- Holds a 20 mm bright steel shaft in a thin-walled tube, so that the shaft neither turns nor slides. The shaft runs in bearings elsewhere.
- Two places are rectangular steel tubes, 40 mm through and 2.5 mm in wall. One shaft passes through both, and runs in two bearings between them. The third is a round steel tube, 42 x 3 mm, whose shaft runs in a bearing at each end.
- Each tube has a 30 mm hole straight through both walls; the boss shares its axis.
- A key can reach the middle of the boss from one side: through a 10.5 mm hole in the rectangular tubes, and down the open end of the round one.
- Radial load: up to 3.9 kN, in either direction.
- The shaft must come out for repair.
- One design for all three places, 600 a year.

Two thin walls can't hold a shaft, so a sleeve has to bridge them and spread 3.9 kN. It is turned from S235 bar, which welds to the tubes.

The outside is 29.9 mm, to slip into the 30 mm holes. At 46 mm long it stands 3 mm proud on each side of the rectangular tubes and 2 mm on the round one. That leaves an edge for the fillet weld in all three places. On the shaft the pressure is only 3,900 / (20 x 46) = 4.2 MPa.

Welding pulls the bore out of round, so it is reamed to 20 mm afterwards, in one line through the two tubes that share a shaft. Chamfers of 0.5 mm lead the shaft in.

One M8 set screw at mid-length locks the shaft, where the key can reach it. The 5 mm wall gives it four turns of thread.

CAD program (CadQuery, mm):

```python
"""Pivot boss."""

import cadquery as cq

BOSS_PLAY = 0.1
SHAFT_D = 20
BOSS_D = 30
BOSS_L = 46

length = BOSS_L
screw = 0

bore, out, end = SHAFT_D / 2, (BOSS_D - BOSS_PLAY) / 2, length / 2
sleeve = (
    cq.Workplane("XY")
    .circle(out)
    .circle(bore)
    .extrude(end, both=True)
    .edges("%CIRCLE")
    .chamfer(0.5)
)
sleeve = sleeve.cut(
    cq.Workplane("YZ").center(0, screw).circle(8 / 2).extrude(BOSS_D / 2)  # M8 set screw
)

result = sleeve
```
